Six identical long members, 240 a year, tie together the two welded end frames of an enclosed laboratory robot and carry its bed, floor pan, roof, back and door hinge. The end frames are of 30 mm square tube with inner faces 1,330 mm apart, and each member must lie flush with them. Panels land on its top face and its rear face with M4 screws on the centreline of each face, at up to six places 240 mm apart, centred on the length; there is no access inside for nuts. Two of the six also carry cross bars under their lower face. The worst-placed one supports half of a loaded 30 kg bed, so allow 300 N at mid-length. The room is indoors, with occasional splashes and wiping with detergent.

One part has to serve six places, so it carries every screw position on both faces, though most places use only some of them.

I take 30 x 30 x 4 mm square tube in S235, sawn square to 1,330 mm. It matches the end frames, welds to them and is powder coated with them. The 4 mm wall is chosen for the threads: M4 has a 0.7 mm pitch, so a hole tapped straight through the wall gets more than five turns and needs no insert.

Strength is ample. 300 N at mid-length gives 300 x 1,330 / 4 = 100 N m. With the rounded corners and a screw hole taken off, the section modulus is about 2,750 mm³, so the stress is 36 MPa. Sag lies between 0.4 mm with rigid ends and 1.6 mm with hinged ones.

The holes start 65 mm from each end, clear of the welds.

The model, in CadQuery:

```python
"""Rail."""

import cadquery as cq


def row(count, pitch, middle=0):
    return [middle + (i - (count - 1) / 2) * pitch for i in range(count)]


FRAME_L = 1390
TUBE = 30
TUBE_WALL = 4
TUBE_R = 5
INNER_Y = FRAME_L / 2 - TUBE
RAIL_HOLES = row(6, 240)


def slab(size, length, r):
    return (
        cq.Workplane("YZ", origin=(0, 0, -TUBE / 2))
        .rect(size, size)
        .extrude(length)
        .edges("|X")
        .fillet(r)
    )


def tube(length):
    """Square tube along x under z = 0."""
    bore = slab(TUBE - 2 * TUBE_WALL, length, TUBE_R - TUBE_WALL)
    return slab(TUBE, length, TUBE_R).cut(bore)


xs = [INNER_Y + y for y in RAIL_HOLES]
top_holes = (
    cq.Workplane("XY")
    .pushPoints([(x, 0) for x in xs])
    .circle(4 / 2)
    .extrude(-TUBE_WALL)
)
side_holes = (
    cq.Workplane("XZ", origin=(0, -TUBE / 2, 0))
    .pushPoints([(x, -TUBE / 2) for x in xs])
    .circle(4 / 2)
    .extrude(-TUBE_WALL)
)
rail = tube(2 * INNER_Y).cut(top_holes).cut(side_holes)

result = rail
```
